Task: hold a fine wire mesh under the air intake of a vacuum gripper, so that it can be taken out and cleaned.
- The mesh is 34 x 62 mm with 3 mm corners, 0.4 mm thick, and lies against a grille above it.
- From the mesh's centre, the grille has four openings of 26 x 12 mm at y = ±7 and ±21, with 2 mm bars between them.
- Two M3 button screws, heads 5.7 mm across and 1.7 mm high, go up into the grille at (0, ±14). Round each, the grille has an eye of 8 mm.
- Suction presses the mesh up. A pulse of air at each release presses it down, onto this part.
- From the grille to the plate below there are 5 mm, and air must still flow through.
- Dusty air; removed often with a hand key. 200 a year.

The release pulse tries to blow the mesh off its grille, so it needs support across its middle as well as at its edge. The frame repeats the grille: four openings, 2 mm bars and an 8 mm eye round each screw. Bar lies under bar, so the frame covers no more of the mesh than the grille already does, and the mesh is gripped along every bar.

The outline is that of the mesh, which leaves a 4 mm border all round.

Aluminium sheet of 1.52 mm stays flat between two screws. With the mesh and the heads it makes 0.4 + 1.52 + 1.7 = 3.6 mm, inside the 5 mm.

It is a flat part, cut by laser. Tumbling takes off the burrs, which would otherwise catch the mesh and the user's fingers.

The model, in build123d:

```python
"""Screen frame."""

from build123d import *

CLEAR = {3: 3.4, 4: 4.5, 5: 5.5, 6: 6.6}
WINDOW_L, WINDOW_W, WINDOW_COUNT, BAR_W, EYE_D = 26, 12, 4, 2, 8  # the grille's bars bear the screen from above, its frame from below
SCREEN_L = 34
SCREEN_W = 62
SCREEN_R = 3
FRAME_T = 1.52
SCREEN_SCREWS = [(0, way * (WINDOW_W + BAR_W)) for way in (-1, 1)]


def grille():
    """The openings on either side of the dust screen."""
    with BuildSketch() as openings:
        with GridLocations(0, WINDOW_W + BAR_W, 1, WINDOW_COUNT):
            Rectangle(WINDOW_L, WINDOW_W)
        with Locations(SCREEN_SCREWS):
            Circle(EYE_D / 2, mode=Mode.SUBTRACT)
        fillet(openings.vertices(), 1)
    return openings.sketch


def screen_outline():
    with BuildSketch() as outline:
        RectangleRounded(SCREEN_L, SCREEN_W, SCREEN_R)
        with Locations(SCREEN_SCREWS):
            Circle(CLEAR[3] / 2, mode=Mode.SUBTRACT)
    return outline.sketch


with BuildPart() as frame:
    extrude(screen_outline(), FRAME_T)
    extrude(grille(), FRAME_T, mode=Mode.SUBTRACT)

result = frame.part
```
